A toothed belt drives the hollow input shaft of a robot's forearm reducer, and this is the pulley on that shaft, which is 28 mm in diameter and has a 3 mm wide key standing 1.2 mm proud. The belt is an HTD 3M, 9 mm wide and 162 mm long; it comes from a 22-tooth motor pulley 33.4 mm away, which guides one edge of the belt and must turn about 1.8 times as fast. Expect 3,000 rpm and 1.8 N·m at peak, indoors, at 150 pulleys a year.

22 x 1.8 gives 40 teeth, and a tip diameter of 37.4 mm. That leaves a thin ring round a 28 mm shaft: between the keyway and the nearest tooth grooves there are 2 mm of metal. The load allows it, as 1.8 N·m is only 130 N at the key, or about 9 MPa on its flank.

Aluminium 6061-T6 is enough and adds little inertia. The blank is turned, the grooves are milled and the keyway is broached.

The toothed face is 10 mm wide for the 9 mm belt. A single 1.5 mm flange guides the edge that the motor pulley leaves free, so the belt can be slid on from the other side. There is no hub. An M3 set screw goes in through a tooth opposite the key, and at 3 mm long it sits below the tooth roots, clear of the belt.

The part in build123d (millimetres):

```python
"""Forearm gear pulley."""

import math
from collections import namedtuple
from build123d import *

Pulley = namedtuple("Pulley", "pitch teeth width bore hub_d hub screw recess", defaults=(0,))  # with a recess the screw goes into the shaft's end, else it is a set screw
A4_GEAR_PULLEY = Pulley(3, 40, 10, 28, 0, 0, 3)
PULLEY_FLANGE = 1.5
KEYS = {8: (3, 1.2), 14: (5, 2), 19: (6, 2.5), 28: (3, 1.2), 45: (5, 2)}  # shaft: width, height above it
STUB_KEY = (2, 0.8)  # DIN 6885 2 x 2, for a pulley with a recess; not used here
END_WASHER = (4.3, 12, 1)  # ISO 7093
PITCH = {3: 0.5, 4: 0.7, 5: 0.8, 6: 1, 8: 1.25, 10: 1.5, 12: 1, 20: 1.5}
CUT = Mode.SUBTRACT


def across(x, y=0, z=0, out=1):
    """A work plane across x that looks toward out; its x points down."""
    return Plane((x, y, z), x_dir=(0, 0, -1), z_dir=(out, 0, 0))


def block(x0, x1, y0, y1, z0, z1, mode=Mode.ADD, radius=0, along=Axis.X, at=Plane.XY):
    """A block between limits, with the edges along one axis rounded."""
    box = Solid.make_box(x1 - x0, y1 - y0, z1 - z0, Plane((x0, y0, z0)))
    add(at * (box.fillet(radius, box.edges().filter_by(along)) if radius else box), mode=mode)


def disc(at, d, z0, z1, mode=Mode.ADD, points=((0, 0),)):
    """Round bosses or bores on a work plane."""
    add([at * Solid.make_cylinder(d / 2, z1 - z0, Plane((x, y, z0))) for x, y in points], mode=mode)


def turned(profile, at=Plane.XY, mode=Mode.ADD):
    """Revolves corners (radius, z) about the work plane's normal."""
    face = Face(Wire.make_polygon([(r, 0, z) for r, z in profile]))
    add(at * Solid.revolve(face, 360, Axis.Z), mode=mode)


def lobe(r0, r1, span):
    """The outline round two circles, the second span along x."""
    s = (r0 - r1) / span
    c = math.sqrt(1 - s * s)
    with BuildSketch() as outline:
        with BuildLine():
            first = ThreePointArc((r0 * s, r0 * c), (-r0, 0), (r0 * s, -r0 * c))
            second = ThreePointArc((span + r1 * s, -r1 * c), (span + r1, 0), (span + r1 * s, r1 * c))
            Line(first @ 1, second @ 0)
            Line(second @ 1, first @ 0)
        make_face()
    return outline.sketch


Holes = namedtuple("Holes", "at points d depth kind through seat", defaults=("plain", True, None))


def taps(at, points, d, depth, through=False, seat=None):
    return Holes(at, points, d, depth, "tap", through, seat)


def drill(*patterns):
    for holes in patterns:
        if holes.seat:
            disc(holes.at, holes.seat[0], 0, holes.seat[1], CUT, holes.points)
        disc(holes.at, holes.d, -holes.depth - 0.5 * holes.through, 0.01, CUT, holes.points)
        if holes.kind == "tap" and not holes.through:
            disc(holes.at, holes.d - PITCH[holes.d], -holes.depth - 2.5 * PITCH[holes.d], 0, CUT, holes.points)


def broken(profile):
    """Turns corners (radius, z, chamfer) into plain corners."""
    out = []
    for before, corner, after in zip(profile[-1:] + profile, profile, profile[1:] + profile[:1]):
        for toward in (before, after) if len(corner) > 2 else (None,):
            share = corner[2] / math.dist(corner[:2], toward[:2]) if toward else 0
            out.append(tuple(round(c + (t - c) * share, 4) for c, t in zip(corner[:2], toward or corner)))
    return out


Groove = namedtuple("Groove", "cord depth root flare corner")  # the belt's cord above the tips; the groove's depth, root radius, flank angle and tip radius
HTD = {3: Groove(0.38, 1.3, 1.05, 10, 0.25), 5: Groove(0.57, 2.2, 1.65, 8, 0.5)}


def tip_radius(pulley):
    return round(pulley.pitch * pulley.teeth / math.tau - HTD[pulley.pitch].cord, 2)


def pulley_profile(pulley):
    r, teeth_end = tip_radius(pulley), PULLEY_FLANGE + pulley.width
    hub = [(pulley.hub_d / 2, teeth_end), (pulley.hub_d / 2, teeth_end + pulley.hub, 0.3)] if pulley.hub else []
    recess = [(END_WASHER[1] / 2 + 1, z) for z in (teeth_end, teeth_end - pulley.recess)] if pulley.recess else []
    return broken([(pulley.bore / 2, 0, 0.3), (r + 2, 0), (r + 2, PULLEY_FLANGE), (r, PULLEY_FLANGE), (r, teeth_end, 0.3), *hub, *recess, (pulley.bore / 2, teeth_end + pulley.hub - pulley.recess, 0.3)])


def pulley_key(pulley):
    return STUB_KEY if pulley.recess else KEYS[pulley.bore]


def pulley_tap(pulley):
    r = pulley.hub_d / 2 if pulley.hub else tip_radius(pulley)
    z = PULLEY_FLANGE + (pulley.width + pulley.hub / 2 if pulley.hub else pulley.width / 2)
    return taps(across(-r, 0, z, -1), [(0, 0)], pulley.screw, r - pulley.bore / 2, True)


def tooth_outline(pulley):
    """HTD grooves: a round root, flared flanks and rounded tips."""
    groove, tip = HTD[pulley.pitch], tip_radius(pulley)
    gap = lobe(groove.root, groove.root + math.sin(math.radians(groove.flare)), 1)
    with BuildSketch() as outline:
        Circle(tip)
        with PolarLocations(tip - groove.depth + groove.root, pulley.teeth, 180 / pulley.teeth):
            add(gap, mode=CUT)
        fillet([corner for corner in outline.vertices() if math.isclose(math.hypot(corner.X, corner.Y), tip, abs_tol=0.001) and abs(corner.Y) > 0.001], groove.corner)
    return outline.sketch


pulley = A4_GEAR_PULLEY

key, height = pulley_key(pulley)
with BuildPart() as part:
    turned(pulley_profile(pulley))
    with BuildSketch(Plane.XY.offset(PULLEY_FLANGE)):
        Circle(tip_radius(pulley) + 1)
        add(tooth_outline(pulley), mode=CUT)
    extrude(amount=pulley.width, mode=CUT)
    block(0, pulley.bore / 2 + height + 0.2, -key / 2, key / 2, -1, 30, CUT)
    if not pulley.recess:
        drill(pulley_tap(pulley))

result = part.part
```
